This plate is the backbone of a vertical press axis. x = 0 is the screw; heights are above the deck.

Behind it, uprights 16 thick touch it at x = ±198, from 163 to 235 high: M6 at 179 and 219, a 5 mm dowel at 199.

In front:
- two profile rails, 15 wide, 270 long, at x = ±158, centred at 287; M4 every 60, the end ones 45 from the end
- drive bracket: M5 at x = ±25, heights 418, 432, 463; 5 mm dowels at 448
- buffer blocks: M5 at x = 0, heights 367 and 377, and x = -40, heights 145 and 155
- sensor strip: M3 at x = 203, heights 254 and 364

A camera carriage passes below, up to 127 high. The press pushes up with 250 N at most, 133 ahead of the plate's face. The rails must run parallel without a setting jig. Indoors, 60 a year.

The rails decide this part: they must be flat, parallel and repeatable.

It is milled from 12 mm 6061 tooling plate, which starts flat. Each rail lies in a bed 2 deep and 18 wide. The left rail is pushed against its bed's wall and becomes the datum. The right bed leaves 1.5 mm each side, so that rail can follow the left one as the carriage is run along; two fixed walls would make the guides bind.

The plate is 414 wide, just past the uprights' outer faces. It starts 138 above the deck, 11 clear of the camera carriage, and is 337 high.

The uprights bear on the plate's back, 12 further from the force: 250 N at 145 mm is 36 N m. Over screw rows 40 apart, with two screws in each, that is about 0.45 kN a screw, light for M6. Their heads are sunk 6.5 into the front.

Dowel holes are reamed to 4.98 for a press fit. All threads go right through, which is quick to tap in a jig.

The part in CadQuery (millimetres):

```python
"""Back plate, seen from the front: y = 0 is its lower edge, 138 above the deck, and z = 0 its front face.

Names that end in _Z are heights above the floor; the deck is at 857.
"""

import cadquery as cq

BRACKET_HOLES = [(x, y) for x in (40, 71, 85) for y in (-25, 25)]
BRACKET_DOWELS = [(55, -25), (55, 25)]
HOUSING_L = 40
RAIL = 15
RAIL_PITCH = 60
RAIL_BED, RAIL_BED_SIDE, RAIL_BED_END = 2, 3, 7  # a milled bed whose wall is the rail's datum: depth, spare width and length
BUFFER_H = 15
OVERRUN = 2
BUFFER_Y = -40
BUFFER_BLOCK_HOLES = (19, 29)
PLATE_Z = 995
PLATE = (414, 337, 12)
PRESS_FLANGE_Z, PRESS_RAIL_X, PRESS_RAIL_Z, PRESS_RAIL_L = 1360, 158, 1144, 270
PRESS_RANGE = (-80, 20)
UPRIGHT_X = 198
UPRIGHT_BOLT_Z = (1036, 1076)
UPRIGHT_DOWEL_Z = 1056
CROSS_Z = 1123
CROSS_NUT = 25
STRIP_X = 211.5
STRIP_Z = 1136
STRIP_HOLES = [(-8.5, -25), (-8.5, 85)]
FREE = {3: 3.4, 4: 4.5, 5: 5.5, 6: 6.6, 8: 9}
COUNTERBORE = {4: (8, 4.2), 5: (10, 5.4), 6: (11, 6.5)}
DOWEL_SEAT = 4.98


def shifted(points, dx, dy):
    return [(x + dx, y + dy) for x, y in points]


def rail_holes(length):
    spaces = length // RAIL_PITCH - 1
    return [(k - spaces / 2) * RAIL_PITCH for k in range(spaces + 1)]


def buffer_faces(housing, span, lanes):
    """Where the two buffers of a screw drive are seated, each with the way in which its block lies."""
    return [(housing + end + way * (HOUSING_L / 2 + OVERRUN + BUFFER_H), y, way) for end, y, way in zip(span, lanes, (-1, 1))]


def buffer_block_holes(faces):
    return [(x + way * hole, y) for x, y, way in faces for hole in BUFFER_BLOCK_HOLES]


HOUSING_X = PRESS_FLANGE_Z - CROSS_Z - CROSS_NUT
BUFFER_FACES = buffer_faces(HOUSING_X, (-PRESS_RANGE[1], -PRESS_RANGE[0]), (0, BUFFER_Y))


def rail_bed(length, x, y, datum):
    """A pocket along y in the face z = 0; with datum, its wall toward -x touches the rail."""
    return (
        cq.Workplane("XY")
        .center(x + datum * RAIL_BED_SIDE / 2, y)
        .rect(RAIL + RAIL_BED_SIDE, length + 2 * RAIL_BED_END)
        .extrude(-RAIL_BED)
        .edges("|Z")
        .fillet(6)
    )


PLATE_UPRIGHT_HOLES = [(x, z - PLATE_Z) for x in (-UPRIGHT_X, UPRIGHT_X) for z in UPRIGHT_BOLT_Z]
PLATE_DOWEL_HOLES = [(x, UPRIGHT_DOWEL_Z - PLATE_Z) for x in (-UPRIGHT_X, UPRIGHT_X)]
PLATE_BRACKET_HOLES, PLATE_BRACKET_DOWELS, PLATE_BUFFER_HOLES = (
    [(y, PRESS_FLANGE_Z - PLATE_Z - x) for x, y in points] for points in (BRACKET_HOLES, BRACKET_DOWELS, buffer_block_holes(BUFFER_FACES))
)
PLATE_RAIL_HOLES = [(x, PRESS_RAIL_Z - PLATE_Z + z) for x in (-PRESS_RAIL_X, PRESS_RAIL_X) for z in rail_holes(PRESS_RAIL_L)]

width, height, t = PLATE
part = cq.Workplane("XY").moveTo(0, height / 2).rect(width, height).extrude(-t)
for x in (-PRESS_RAIL_X, PRESS_RAIL_X):  # the right rail is free to follow the left
    part = part.cut(rail_bed(PRESS_RAIL_L, x, PRESS_RAIL_Z - PLATE_Z, datum=x < 0))

result = (
    part.pushPoints(PLATE_UPRIGHT_HOLES)
    .cboreHole(FREE[6], *COUNTERBORE[6])
    .pushPoints(PLATE_DOWEL_HOLES + PLATE_BRACKET_DOWELS)
    .hole(DOWEL_SEAT)
    .pushPoints(PLATE_RAIL_HOLES)
    .hole(4)
    .pushPoints(PLATE_BRACKET_HOLES + PLATE_BUFFER_HOLES)
    .hole(5)
    .pushPoints(shifted(STRIP_HOLES, STRIP_X, STRIP_Z - PLATE_Z))
    .hole(3)
)
```
